- A cover band that closes the step between a lifter's handle and the tube adapter above it. It carries no lifting load.
- Datum: the adapter's lower rim, z = 0, 102 mm in diameter, with x toward the trigger. The adapter turns against the band when the handle is taken off.
- The band sits around the handle's round head, 86 mm in diameter.
- Below, the handle's skin begins at a plane through z = -17 mm on the axis, falling 15 degrees toward the trigger.
- Three 3.5 mm tapping screws hold it: at 62 degrees to each side of the trigger, z = -13 mm; and on the trigger side, z = -22.5 mm, where a latch is clamped on top.
- Hands touch it; dusty air.
- 40 a year.

The band has to make a straight rim flow into a sloping handle. Its outside is 102 mm, flush with the adapter. Its top stops 0.3 mm below the rim, so the adapter turns without rubbing. The underside is cut along the handle's sloping plane, which makes the band about 30 mm high at the trigger and 3 mm at the back.

The bore is 86.4 mm, a 0.2 mm gap around the handle's head. The wall is then 7.8 mm. That is thick enough to sink the two side screws in 7.2 mm recesses, with 4.8 mm left under their heads. The third hole is plain, because the latch covers it.

Nothing loads the band, so PA12 is strong enough. Sintering forms the slope and the radial holes in one step, with no tool for 40 pieces. It is then painted.

The model, in CadQuery:

```python
"""Tube cup. The band round the grip's head; it carries no load."""

import cadquery as cq

CUP, CREASE_Z, CREASE_TILT = 102, -17, 15
SPIGOT_FOOT = 86
BAYONET_PLAY = 0.3
CATCH_FOOT = -27
CATCH_ROOT = -18
CUP_SCREWS = [(62, -13), (-62, -13), (0, (CATCH_FOOT + CATCH_ROOT) / 2)]  # angle, height
CUP_SCREW_SEAT = 48


def section(points):
    """The half section of a round piece, from (diameter, height) pairs."""
    return cq.Workplane("XZ").polyline([(d / 2, z) for d, z in points]).close()


def screw_cylinder(angle, z, radius, start, length):
    """A cylinder that points outward from the cup's axis."""
    return (
        cq.Workplane("YZ", origin=(start, 0, z))
        .circle(radius)
        .extrude(length)
        .rotate((0, 0, 0), (0, 0, 1), angle)
    )


below_crease = (
    cq.Workplane("XY", origin=(0, 0, CREASE_Z))
    .transformed(rotate=(0, CREASE_TILT, 0))
    .rect(2 * CUP, 2 * CUP)
    .extrude(-CUP)
)

part = section([
    (CUP, -40),
    (CUP, -BAYONET_PLAY - 0.5),
    (CUP - 1, -BAYONET_PLAY),
    (SPIGOT_FOOT + 0.4, -BAYONET_PLAY),
    (SPIGOT_FOOT + 0.4, -40),
]).revolve(360, (0, 0, 0), (0, 1, 0))
part = part.cut(below_crease)

for a, z in CUP_SCREWS:
    part = part.cut(screw_cylinder(a, z, 1.95, CUP_SCREW_SEAT - 10, 20))
for a, z in CUP_SCREWS[:2]:
    part = part.cut(screw_cylinder(a, z, 3.6, CUP_SCREW_SEAT, 10))

result = part
```
